A ball launcher squeezes each ball between two driven wheels and throws it. This is the soft ring that grips the ball.

- Balls: 40 to 40.6 mm, hollow plastic, 2.7 g.
- The two wheel axes are 86 mm apart, with the ball's path midway.
- It sits on a nylon rim, 30 mm across at the middle, 29.8 at the ends, and 16 mm wide, and must not creep or come loose.
- 7,000 rpm; the surface should reach at least 17 m/s.
- Grip: about 10 to 15 N on the ball, without denting it.
- Room: 25.7 mm from the axis, where the end of the ball's guide tube stands nearest; a fixed wall lies 9 mm from the wheel's middle.
- Indoors, 500 hours.
- 20,000 a year.

A hollow ball wants a tread that gives way before it does, so I choose a microcellular polyurethane foam of about 1 MPa. It is foamed round the rim in a mould, which bonds it without a separate gluing step and centres it on the wheel.

The outside is 49 mm. That leaves 86 - 49 = 37 mm between the wheels, so each tread gives 1.5 mm to a 40 mm ball and 1.8 to the largest. A contact estimate, 4/3 · 1.1 · √14.8 · 1.5^1.5, gives about 10 N, and 14 N at 1.8 mm. At 7,000 rpm the surface runs at 18 m/s.

The ring is 9.5 mm thick, so it is squeezed by less than a fifth. The contact patch is some 10 mm wide, and the full 16 mm of the rim leaves 3 mm beside it. The outside falls 0.1 mm toward each end for release. Grip and wear remain to be tested.

CAD program (build123d, mm):

```python
"""Tread."""

from build123d import *

WHEEL_R, WHEEL_WIDE, CORE_R = 24.5, 16, 15  # the foam treads leave 37 for the ball


def outline(*points):
    """A closed face of lines; a point in a list of its own is the middle of an arc."""
    edges, here, via = [], points[0], None
    for point in (*points[1:], points[0]):
        if isinstance(point, list):
            via = point[0]
            continue
        edges.append(Edge.make_three_point_arc(here, via, point) if via else Edge.make_line(here, point))
        here, via = point, None
    face = Face(Wire(edges))
    return face if face.normal_at().Z > 0 else -face


def turned(*points, axis=Axis.Z, arc=360):
    """A body of revolution from (radius, height) points, about z or about y."""
    face = outline(*points)
    return Solid.revolve(Plane.XZ * face if axis == Axis.Z else face, arc, axis)


half = WHEEL_WIDE / 2
with BuildPart() as tread:
    add(turned((CORE_R - 0.1, -half), (WHEEL_R - 0.1, -half), (WHEEL_R, 0), (WHEEL_R - 0.1, half), (CORE_R - 0.1, half), (CORE_R, 0)))

result = tread.part
```
